Locks a tilting head by pulling its steel ring against a fixed housing. Needed: 600 a year, two per product.

- Datum: the ring's rear face, z = 0, with z towards the housing.
- Ring: 184 mm diameter, 14 mm thick. Behind it is a barrel of 156 mm diameter on the same axis.
- Housing: a 20 mm reamed hole, 104 mm from the ring's axis, from z = 14 to a washer seat at z = 87. The washer is 5 mm thick and takes an M12 dome nut with 14 mm of thread.
- A slot 5.06 mm wide runs out from the hole on one side, at 90° to the direction of the ring's axis, from z = 14 to 23 and 17 mm out from the hole's centre. It is there to stop rotation.
- Pull: 16.7 kN, taken on the ring's edge.
- Must slide freely when the nut is eased.
- Oil and some coolant.

The pull is off centre. The lip reaches 23 mm from the shank's axis, 3 mm short of the barrel, and bears on the ring about 17.5 mm out. On the 19.96 mm shank that gives 16,700 × 17.5 / 781 = 374 MPa of bending plus 53 MPa of tension. Normalised C45 would yield, so it is 42CrMo4, to be bought quenched and tempered.

The two stresses add up to 427 MPa just where the shank meets the lip, and in a square corner there repeated clamping could start a crack. So that corner has a 1.5 mm radius all round the shank; the ring's edge is 2 mm from the shank, so it clears by 0.5 mm.

The shank is turned and the hooked head milled, 24 mm wide and 16 mm thick. The back corners have 11 mm radii.

A 5 mm cross hole at z = 19 takes a pin that runs in the housing's slot. It lies along the neutral axis of bending, where it weakens the shank least.

The full shank stops at z = 86, 1 mm below the washer seat, so the nut always pulls on the washer. A 9.5 mm relief and 15 mm of M12 thread follow. The piece is blackened.

The part in CadQuery (millimetres):

```python
"""Hook bolt. Its lip draws the scale ring against the housing."""

import cadquery as cq

PLAY = 0.04
TIGHT = 0.02
SPAN = 166
HOUSING_X = 241
BARREL_R = 78
BARREL_END = 152
HOOK_R = 104
HOOK_D = 20
HOOK_HEAD = (16, 24)
ROOT_R = 1.5  # between shank and lip; the ring's edge is 2 mm from the shank

RING_T = SPAN - BARREL_END
HOOK_THREAD = (HOUSING_X - BARREL_END + 1, HOUSING_X - BARREL_END + 16)

lip = (
    cq.Workplane("XY", origin=(-HOOK_HEAD[1] / 2, -HOOK_HEAD[1] / 2, -HOOK_HEAD[0]))
    .box(HOOK_R - BARREL_R - 3 + HOOK_HEAD[1] / 2, HOOK_HEAD[1], HOOK_HEAD[0], centered=False)
    .edges("|Z and <X").fillet(11)
    .edges("|Z and >X").fillet(1)
)

shank = (
    cq.Workplane("XY")
    .circle((HOOK_D - PLAY) / 2).extrude(HOOK_THREAD[0] - 4)
    .faces(">Z").edges().chamfer(0.5)
    .faces(">Z").workplane().circle(9.5 / 2).extrude(4)
    .faces(">Z").workplane().circle(12 / 2).extrude(HOOK_THREAD[1] - HOOK_THREAD[0])
    .faces(">Z").edges().chamfer(1.2)
)

pin_hole = (
    cq.Workplane("XZ", origin=(0, 0, RING_T + 5))
    .circle((5 - TIGHT) / 2)
    .extrude(HOOK_D / 2 + 1, both=True)
)

hook = lip.union(shank).edges(cq.NearestToPointSelector((0, 0, 0))).fillet(ROOT_R).cut(pin_hole)

result = hook
```
